Forked joints in a humanoid robot turn on a drive at one side and on a ball bearing at the other, and this short axle carries that ball bearing. It stands in an aluminium plate, in an 18 mm bore at least 5 mm deep with free room behind it; measured from the plate's face, the bearing (20 × 32 × 7 mm, already fixed in the fork) begins 1 mm out. The joint swings through up to 140° and may load the axle with 2.5 kN radially, while the drive's own bearing locates the fork lengthwise. The fork goes on last, when nothing can support the plate from behind, so it must slide on by hand. Yearly need: 400.

The two ends want opposite fits. The plate end is 18.05 mm over a length of 6 mm, and is pressed into its bore while the plate can still be supported from behind. The bearing end is 19.98 mm, an f6 fit, so the inner ring slides on greased and without force, and can float lengthwise both ways.

A 23 mm collar, 0.5 mm thick, stops the press and keeps the bearing off the plate. It can touch only the inner ring. As the bearing begins 1 mm out, it has 0.5 mm of float toward the plate. A collar 1 mm thick would leave none: a fork that sits 0.1 mm closer would press the bearing endways against it.

I turn it from 42CrMo4 bar, since a sliding, swinging ring would wear aluminium. A 13 mm bore takes out half of the section at the seat but only about a quarter of its bending stiffness. The load acts 4.5 mm from the plate: 2,500 × 4.5 / 422 mm³ = 27 MPa. Chamfers of 0.5 mm at both ends lead into plate and bearing.

CAD program (build123d, mm):

```python
"""Stub axle. The module's crossed roller bearing locates the fork; the far bearing floats, with its inner ring sliding on this greased journal."""

from types import SimpleNamespace as Sizes
from build123d import *

TIGHT = 0.05
LEAD = 0.5  # lead-in chamfer
FRONT = Plane((0, 0, 0), x_dir=(1, 0, 0), z_dir=(0, -1, 0))  # sketch in x, z


def polygon(points, r=0):
    with BuildSketch() as sketch:
        with BuildLine():
            FilletPolyline(*points, radius=r, close=True) if r else Polyline(*points, close=True)
        make_face()
    return sketch.sketch


def revolved(*profile, mode=Mode.ADD):
    """Turns corners (diameter, z) about z; a third number chamfers that corner."""
    corners, points = [Vector(c[0] / 2, c[1]) for c in profile], []
    for c, before, here, after in zip(profile, corners[-1:] + corners[:-1], corners, corners[1:] + corners[:1]):
        points += [here + (other - here).normalized() * c[2] for other in (before, after)] if len(c) > 2 else [here]
    return revolve(FRONT * polygon(points), Axis.Z, mode=mode)


STUB = Sizes(seat=18, depth=6, collar=23, bore=13, bearing=(20, 32, 7), lip=28, play=0.02)  # ball bearing 6804, on an f6 journal

journal, width = STUB.bearing[0] - STUB.play, STUB.bearing[2]
with BuildPart() as stub:
    # The bearing begins at 1: the collar ends at 0.5, to let it float toward the plate
    revolved((STUB.bore, -STUB.depth, 0.3), (STUB.seat + TIGHT, -STUB.depth, LEAD), (STUB.seat + TIGHT, 0), (STUB.collar, 0), (STUB.collar, 0.5), (journal, 0.5), (journal, 1 + width, LEAD), (STUB.bore, 1 + width, 0.3))

result = stub.part
```
